A ring magnet, 14 x 10 x 1.5 mm, lies loose in a 14.2 mm pocket on top of an air piston and works switches outside the cylinder. We need the cover that keeps it there. Heights are from the pocket's floor. The piston's central boss, 9.8 mm wide, ends at 1.6 mm, and the skirt around the pocket ends at 2.1 mm. The rod's 5.97 mm spigot passes down through the cover into the boss, and the rod's shoulder, flat out to 7.35 mm diameter, sits on top. Opening the gripper sends 141 N from the boss through the cover into the rod; a hard push on a fingertip sends 300 N back. A 13 mm rubber ring also rests on it. The magnet's field must not be weakened. 3,000 a year.

The cover is a flat washer, clamped between boss and shoulder, so it needs no fastening of its own. Stainless 304 is non-magnetic and leaves the field alone; plain steel would draw part of it in.

A thickness of 0.5 mm brings its top level with the end of the skirt, and the rubber ring gets a flat seat. The 13.9 mm rim covers the magnet almost to its edge and clears the pocket by 0.15 mm all round. The 6.3 mm hole passes over the spigot with 0.16 mm to spare all round.

The rod's shoulder bears on it from 6.3 to 7.35 mm, about 11 mm². Even 300 N adds at most 27 MPa to the screw's clamping, which is harmless. Laser cutting from sheet needs no tool at this quantity, and tumbling takes off the burr.

The model, in CadQuery:

```python
"""Magnet washer. Z = 0 is its underside, 1.6 mm above the pocket's floor."""

import cadquery as cq

WASHER_D, WASHER_ID, WASHER_T = 13.9, 6.3, 0.5

result = (
    cq.Workplane("XY")
    .circle(WASHER_D / 2)
    .circle(WASHER_ID / 2)
    .extrude(WASHER_T)
)
```
